The last tilting link of a robot arm, 1,500 a year. Origin: where the tilt axis (y) crosses the tool axis (x); mm.

- Tilt drive: output face at y = 70, eight M5 threads and two Ø6 dowel holes on Ø46. It holds the link lengthwise.
- Opposite support: ball bearing, Ø58, from y = -37 to -44, fixed on its inner ring.
- Between them stands a drum of Ø112; the link swings ±130° round it.
- Tool drive: seats at x = 120, body Ø62 × 16, flange Ø80, sixteen M3 on Ø71.
- A cross shaft at x = 79.8, parallel to y, drives it through mitre gears in oil. Bearings: Ø22 at y = -21 to -28, Ø24 at -39.5 to -47.5, with a Ø22 seal between.
- A belt to that shaft runs at y = -57.5 and needs a cover. Its idler is held by an M4 screw in the near face, at x = 53.5, z = 25.3.
- Mastering: under that cover, at x = -35, z = 12, an M10 × 1 cartridge reaches through to a notch beside the drum. The tool drive needs a gauge slot, 4 wide, at the rim of its seat.
- 110 N m peak about y; 16 kg payload; coolant, IP65.

The drum has to sit between drive and support, so the link is a fork: two cheeks, a bridge and a round nose for the tool drive. One A356 sand casting gives all of this with a cored oil room, and keeps weight low at the arm's end.

The far cheek lies from y = 70 to 82. Its eight M5 screws, at about 10 kN each and friction of 0.15, hold 8 × 10,000 × 0.15 × 0.023 = 276 N m against 110. Two dowels fix the angle.

The near cheek runs from y = -36 to -50. The Ø58 bore goes right through it, so the bearing floats, and the drive alone holds the head lengthwise.

The nose begins about 60 mm out, beyond the drum's 56 mm radius. The cross shaft's bores are stepped and cut from the near side, so shaft, bearings and seal all go in from there.

Both outer faces are milled flat, with two M6 threads each for covers. Two M10 threads serve to fill and drain the oil.

The model, in CadQuery:

```python
"""Swivel head."""

import math
import cadquery as cq

FACE_DRAFT = 1.2
LEAD = 0.5  # lead-in chamfer
PITCH = {3: 0.5, 4: 0.7, 6: 1}
M5_CLEAR = 5.5
BEARINGS = {"608": (8, 22, 7), "628": (8, 24, 8), "6809": (45, 58, 7)}
CLIP_GROOVE, CLIP_WIDTH = 25.2, 1.3  # DIN 472
PLUG_D = 10
PLUG_PITCH = 1
GAUGE_SLOT = (14, 4, 1.5)  # length, width, depth; the tool drive is mastered with a gauge that bridges this slot and one in the tool flange

A5_OUT_PCD = 46
A6_OD, A6_BODY_D, A6_BODY_L, A6_CASE_PCD = 80, 62, 16, 71
CROSS_BEARING_Z = 39.5
IDLER_AT = (53.5, 25.3)
NEAR_CHEEK, FAR_CHEEK = (-50, -36), (70, 82)
CHEEK_REAR = (-48, 52, 36)  # an end of a cheek and its cover: x, half height, corner radius
NEAR_FRONT, FAR_FRONT = (116, 42, 33), (100, 43, 33)
CROSS_X, A6_SEAT_X, HEAD_REAR = 79.8, 120, 60  # the idler takes up what is left of the belt
COVER_SCREWS = [(32, -32), (32, 32)]
HEAD_DOWEL_D = 6  # ISO 8735, with a thread to pull them by
A5_GAUGE_AT = (-35, 12)  # under the near cover
HEAD_PLUG = (90, 36)


def cheek(front, face, inner):
    """A cheek from its machined face to the ridge of its drafted inner side."""
    (x0, h0, r0), (x1, h1, r1) = CHEEK_REAR, front
    edge = inner + math.copysign(1.6, face - inner)
    section = (
        cq.Workplane("YZ", origin=(-60, 0, 0))
        .polyline([(face, -60), (face, 60), (edge, 60), (inner, 0), (edge, -60)])
        .close()
        .extrude(200)
    )
    return (
        cq.Workplane("XZ")
        .polyline([(x0, -h0), (x1, -h1), (x1 + 1.2, 0), (x1, h1), (x0, h0), (x0 - 1.2, 0)])
        .close()
        .extrude(90, both=True)
        .edges("|Y and (>Z or <Z)")
        .fillet(r0)
        .edges("|Y")
        .filter(lambda e: e.Center().x > 90 and abs(e.Center().z) > 1)
        .fillet(r1)
        .intersect(section)
    )


def tap(part, face, points, d, depth, pitch):
    """Threaded holes, with the core drilled three pitches deeper."""
    return (
        part.copyWorkplane(face)
        .pushPoints(points)
        .hole(d, depth)
        .pushPoints(points)
        .hole(round(d - pitch, 1), depth + 3 * pitch)
    )


def fit(part, face, points, d, depth):
    """Bores with a lead-in chamfer."""
    return part.copyWorkplane(face).pushPoints(points).cskHole(d, d + 2 * LEAD, 90, depth)


# seat on the A5 reducer
a5_seat = (
    cq.Workplane("XY")
    .polyline([(0, FAR_CHEEK[0]), (32 + 3 * 1.5 / 5.5, FAR_CHEEK[0]), (35, FAR_CHEEK[0] + 4), (0, FAR_CHEEK[0] + 4)])
    .close()
    .revolve(360, (0, 0, 0), (0, 1, 0))
)

# nose, its rear end drafted to a ridge in the parting
draft = math.tan(math.radians(FACE_DRAFT))
nose_r = A6_OD / 2
nose_slab = (
    cq.Workplane("XZ")
    .polyline([
        (HEAD_REAR - 23 * draft, 0),
        (HEAD_REAR + 18 * draft, 41),
        (A6_SEAT_X + 10, 41),
        (A6_SEAT_X + 10, -41),
        (HEAD_REAR + 18 * draft, -41),
    ])
    .close()
    .extrude(50, both=True)
)
nose = (
    cq.Workplane("XY")
    .polyline([(HEAD_REAR - 8, 0), (HEAD_REAR - 8, 23), (HEAD_REAR, 23), (82, nose_r), (A6_SEAT_X, nose_r), (A6_SEAT_X, 0)])
    .close()
    .revolve(360, (0, 0, 0), (1, 0, 0))
    .edges(cq.selectors.NearestToPointSelector((82, 0, 0)))
    .fillet(14)
    .intersect(nose_slab)
)

# bridge between the cheeks
bridge = (
    cq.Workplane("XZ", origin=(0, NEAR_CHEEK[1] - 4, 0))
    .polyline([(HEAD_REAR + 1, 0), (HEAD_REAR + 3, 27), (96, 24), (99, 0), (96, -24), (HEAD_REAR + 3, -27)])
    .close()
    .extrude(-(FAR_CHEEK[0] - NEAR_CHEEK[1] + 9))
    .edges("|Y and (>Z or <Z)")
    .fillet(6)
    .edges("|Y")
    .filter(lambda e: e.Center().x > 90 and abs(e.Center().z) > 1)
    .fillet(12)
)

head = (
    bridge.union(nose)
    .union(cheek(NEAR_FRONT, NEAR_CHEEK[0], NEAR_CHEEK[1]))
    .union(cheek(FAR_FRONT, FAR_CHEEK[1], FAR_CHEEK[0] + 1.5))
    .union(a5_seat)
)

NEAR_FACE = cq.Workplane("XZ", origin=(0, NEAR_CHEEK[0], 0))
FAR_FACE = cq.Workplane(cq.Plane((0, FAR_CHEEK[1], 0), (1, 0, 0), (0, 1, 0)))
A6_SEAT = cq.Workplane("YZ", origin=(A6_SEAT_X, 0, 0))
CROSS_CLIP_Z = CROSS_BEARING_Z + BEARINGS["628"][2]

# near cheek
head = tap(head, NEAR_FACE, COVER_SCREWS, 6, 16, PITCH[6])
head = fit(head, NEAR_FACE, [(0, 0)], BEARINGS["6809"][1], 15)  # right through: the bearing floats, for the A5 reducer holds the head lengthwise
head = tap(head, NEAR_FACE, [IDLER_AT], 4, 9, PITCH[4])
head = tap(head, NEAR_FACE, [A5_GAUGE_AT], PLUG_D, 16, PLUG_PITCH)

# cross shaft bearings and circlip groove
head = fit(head, NEAR_FACE, [(CROSS_X, 0)], BEARINGS["628"][1], -NEAR_CHEEK[0] - CROSS_BEARING_Z)
head = fit(head, cq.Workplane("XZ", origin=(0, -CROSS_BEARING_Z, 0)), [(CROSS_X, 0)], BEARINGS["608"][1], CROSS_BEARING_Z - 11)
head = (
    head.copyWorkplane(cq.Workplane("XZ", origin=(0, -CROSS_CLIP_Z - CLIP_WIDTH, 0)))
    .pushPoints([(CROSS_X, 0)])
    .hole(CLIP_GROOVE, CLIP_WIDTH)
)

# far cheek
head = tap(head, FAR_FACE, COVER_SCREWS, 6, 16, PITCH[6])
head = head.copyWorkplane(FAR_FACE).polarArray(A5_OUT_PCD / 2, 22.5, 360, 8).hole(M5_CLEAR, 16)
head = fit(head, FAR_FACE, [(-A5_OUT_PCD / 2, 0), (A5_OUT_PCD / 2, 0)], HEAD_DOWEL_D, 16)

# seat, thread and passage of oil plugs
plug_face = cq.Workplane("XY", origin=(0, 0, HEAD_PLUG[1]))
head = (
    head.copyWorkplane(cq.Workplane("XY", origin=(0, 0, HEAD_PLUG[1] + 6)))
    .pushPoints([(HEAD_PLUG[0], 0)])
    .hole(16, 6)
)
head = tap(head, plug_face, [(HEAD_PLUG[0], 0)], PLUG_D, 10, PLUG_PITCH)
head = head.pushPoints([(HEAD_PLUG[0], 0)]).hole(8.5, 24)
head = tap(head, FAR_FACE, [(CROSS_X, 0)], PLUG_D, 10, PLUG_PITCH)
head = head.pushPoints([(CROSS_X, 0)]).hole(8.5, FAR_CHEEK[1] - 12)

# gauge slot
length, width, depth = GAUGE_SLOT
head = head.cut(
    cq.Workplane("XY", origin=(A6_SEAT_X - 4, 0, nose_r - depth))
    .slot2D(length, width)
    .extrude(depth + 2)
)

# seat of the A6 reducer
case_screws = [
    (A6_CASE_PCD / 2 * math.cos(math.radians(a)), A6_CASE_PCD / 2 * math.sin(math.radians(a)))
    for a in (11.25 + k * 22.5 for k in range(16))
]
head = fit(head, A6_SEAT, [(0, 0)], A6_BODY_D, A6_BODY_L + 1)
head = tap(head, A6_SEAT, case_screws, 3, 9, PITCH[3])
head = head.pushPoints([(0, 0)]).hole(32, 53)

result = head
```
